A planet wheel in a truck's wheel drive needs an axle, fixed in the carrier at one end only.

- Carrier: a 22 mm thick plate of S355 with a 22 mm hole, chamfered 0.3 mm at the face. A 4 mm roll pin comes in from the plate's edge, 11 mm below the face.
- Planet: 30 mm wide, on a needle bearing whose rollers run directly on this part and enclose 25.04 mm.
- A thrust washer of 25.1 × 42 × 1 mm lies on each side of the planet. Planet and washers need 0.4 mm of end play, and must not come off the free end.
- Load: 7.5 kN across the planet's middle when the brake stops the truck. The planet turns at 250 rpm in gear oil.
- Another carrier turns 37 mm in front of the plate's face.
- The roll pin's hole must line up when the part is pressed in.
- 1,200 a year, three to a drive.

Needles running straight on the pin need a hard, ground surface, so it is turned from 16MnCr5, case hardened and ground on track and seat.

The track is 25 mm thick and 32.4 mm long: the planet, two washers and 0.4 mm of play. The seat steps down to 22 mm, which gives a shoulder that stops on the carrier and sets that length. At the shoulder the load bends the pin with 7.5 kN × 16.2 mm = 121 N m, or 116 MPa.

A 36 mm head, 3 mm thick, keeps washer and planet on. It ends 35.4 mm from the plate, 1.6 mm short of the next carrier.

A groove beside the head, 2 mm wide and 0.3 mm deep, gives the grinding wheel room to run out. Without it the wheel leaves a radius in that corner, and the washer, with 0.05 mm of room a side on the track, would ride up on it and take end play. Over the groove that washer has 0.35 mm a side, which does no harm between head and planet. The groove stays clear of the needles, and lies beyond them toward the free end, where the load doesn't bend the pin. The seat's corner needs no groove: it may keep a radius of up to 0.3 mm, which the chamfer of the carrier's hole clears.

The seat is 0.04 mm tight, and the roll pin locks it through a 4.3 mm cross hole. Once the pin is hard and pressed in, that hole can't be drilled in place. A flat on the head, square to the hole, lets the press tool line it up.

The model, in build123d:

```python
"""Second pin."""

from build123d import *

CARRIER2_Z = 391
PRESS = 0.04
LEAD = 0.5  # lead-in chamfer
SECOND = dict(z=CARRIER2_Z, angles=(60, 180, 300), face=30, plate=22, pin=12.5, seat=11, head=18, bore=16, needle=26, washer=21)
FLOAT, WASHER_T, PIN_HEAD = 0.2, 1, 3
GROOVE_W, GROOVE_DEPTH = 2, 0.3  # beside the head, where the wheel that grinds the track runs out
PIN_FLAT, PIN_HOLE_D = 2, 4.3  # the press tool takes a pin by the flat on its head, which lines its cross hole up with the carrier's
OUTWARD = (Align.MIN, Align.CENTER)


def radial(radius, angles, z, lean=0):
    """Places whose Z points away from the axis."""
    return [Rot(0, 0, a) * Pos(radius, 0, z) * Rot(0, 90 - lean, 0) for a in angles]


def section(corners):
    """Half section of a round piece; a corner's third number rounds it."""
    with BuildSketch(Plane.XZ) as half:
        Polygon(*[c[:2] for c in corners], align=None)
        for c in corners:
            if len(c) == 3:
                fillet(half.vertices().sort_by_distance((*c[:2], 0))[0], c[2])
    return half.sketch


def land(radius, z0, z1, start=LEAD, end=LEAD):
    """A diameter from z0 to z1 with its chamfers; negative chamfers open a bore."""
    first = [(radius - start, z0), (radius, z0 + abs(start))] if start else [(radius, z0)]
    last = [(radius, z1 - abs(end)), (radius - end, z1)] if end else [(radius, z1)]
    return first + last


def turned(outside, inside=None):
    """Half section between an outer and an inner profile, both listed in rising z."""
    inside = inside or [(0, outside[0][1]), (0, outside[-1][1])]
    return section(outside + inside[::-1])


def track_length(stage):
    return stage["face"] + 2 * (WASHER_T + FLOAT)


def pin_profile(stage):
    """Head, groove, needle track and seat; the shoulder that stops on the carrier is z = 0."""
    track = track_length(stage)
    return (land(stage["head"], -track - PIN_HEAD, -track, end=0)
            + land(stage["pin"] - GROOVE_DEPTH, -track, -track + GROOVE_W, 0, 0) + land(stage["pin"], -track + GROOVE_W, 0, 0, 0.3)
            + land(stage["seat"] + PRESS / 2, 0, stage["plate"] - 0.5, start=0))


stage = SECOND

with BuildPart() as pin:
    revolve(turned(pin_profile(stage)), Axis.Z)
    with Locations(*radial(0, [0], stage["plate"] / 2)):
        Hole(PIN_HOLE_D / 2)
    with BuildSketch():
        with Locations((stage["head"] - PIN_FLAT, 0)):
            Rectangle(2 * PIN_FLAT, 2 * stage["head"], align=OUTWARD)
    extrude(amount=-track_length(stage) - PIN_HEAD, mode=Mode.SUBTRACT)

result = pin.part
```
